- Keeps pool splashes off a borrowed controller on a model boat. Its keys must still work and its display must stay readable.
- Datum: the middle of the case's underside. The case is 72 mm wide, 112 mm long and 39 mm high, with top edges of 4 mm radius. Its keys stand 0.6 mm higher.
- The case's seam runs round it at 21 mm up. Sockets in both ends are centred at 27 mm up.
- Three plugs stay in at the forward end, at 22.5, 7.5 and -7.5 mm from the centre line, positive to port. Each is 9.75 mm wide, and its latch reaches 31.9 mm up. The other sockets are empty.
- Beams stand alongside, with their inner faces 36.3 mm from the centre line. Supports on the sides reach 15.7 mm up.
- It must come off without a trace. One-off.

Only 0.3 mm is free between the case and the beams, so a rigid cover is out. Clear film of 0.3 mm just fills that gap. PET can be laser-cut flat, folds warm, and lets the display be read and the keys be pressed through it. Tape holds it.

The hood lies on the keys, and its walls hang 22 mm from there, down to 17.6 mm. That covers the seam by 3.4 mm, except at the plugs and the corners, and all the empty sockets, and stays 1.9 mm above the supports. The folds have a 4 mm radius, like the case's edges.

One notch in the forward wall serves all three plugs. It is 41.75 mm wide and 15.3 mm high, which leaves 1 mm at the sides and over the latches.

The film's four corners stay open, since the blank is a simple cross. Each leaves the case bare for 4 mm along both walls, from the top down past the seam, and a splash from above would run in there. So clear tape closes each corner from the top to the walls' lower ends. It is of a kind that peels off without residue, since it sticks to the case too. Beside the beams, where the gap is full, the tape ends on the case, at the side wall's edge, and it is stuck on before the beams are put up. With the corners taped, the hood stops splashes from above, but not a jet at a corner or at the plugs.

The model, in build123d:

```python
"""Splash film. The controller's hood, upside down: the origin is the middle of its outer top face, 39.9 mm above the case's underside, with z down and y forward.
It lies on the keys, and covers all the empty sockets, and the case's seam except at the plugs and the corners. Clear tape closes the corners."""

import math
from collections import namedtuple
from build123d import *

X = Vector(1, 0, 0)
ON_FLOOR = (Align.CENTER, Align.CENTER, Align.MIN)
FILM_T = 0.3
HOOD_DROP, KEY_RISE, PLUG_ROOM = 22, 0.6, 1
PLUG = (9.75, 6.8, 21)
LATCH = 3
BRICK_W = 72
BRICK_L = 112
BRICK_H = 39
BRICK_EDGE = 4
SOCKET_Z = 27
MOTOR_SOCKETS = (22.5, 7.5, -7.5)


def heading(degrees):
    """A direction in the y-z plane, counted from +y toward +z."""
    return Vector(0, math.cos(math.radians(degrees)), math.sin(math.radians(degrees)))


def flap(width, leg, radius, thickness, angle=90):
    """A strip of film that leaves the x axis toward +y, is folded up through `angle`, and runs on for `leg`."""
    fold = Axis((0, 0, radius + thickness), X)
    with BuildPart() as part:
        with BuildSketch(Plane.XZ) as edge:
            Rectangle(width, thickness, align=(Align.CENTER, Align.MIN))
        revolve(axis=fold, revolution_arc=angle)
        extrude(edge.sketch.rotate(fold, angle), amount=leg, dir=heading(angle))
    return part.part


FilmBox = namedtuple("FilmBox", "floor legs radius thickness")
HOOD_BOX = FilmBox([size - 2 * BRICK_EDGE for size in (BRICK_W, BRICK_L)], [HOOD_DROP - BRICK_EDGE] * 4, BRICK_EDGE, FILM_T)
HOOD_NOTCH = (MOTOR_SOCKETS[1], MOTOR_SOCKETS[0] - MOTOR_SOCKETS[2] + PLUG[0] + 2 * PLUG_ROOM,
              SOCKET_Z + (PLUG[1] + LATCH) / 2 + PLUG_ROOM - (BRICK_H + KEY_RISE - HOOD_DROP))


def film_box(box):
    flaps = [flap(box.floor[k % 2], leg, box.radius, box.thickness) for k, leg in enumerate(box.legs)]
    with BuildPart() as part:
        Box(*box.floor, box.thickness, align=ON_FLOOR)
        for k, wall in enumerate(flaps):
            with Locations(Rot(0, 0, 90 * k) * Pos(0, box.floor[1 - k % 2] / 2)):
                add(wall)
    return part.part


hood, (middle, width, depth) = film_box(HOOD_BOX), HOOD_NOTCH
with BuildPart() as part:
    add(hood)
    with Locations((middle, BRICK_L / 2, FILM_T + HOOD_DROP)):
        Box(width, BRICK_EDGE, 2 * depth, mode=Mode.SUBTRACT)

result = part.part
```
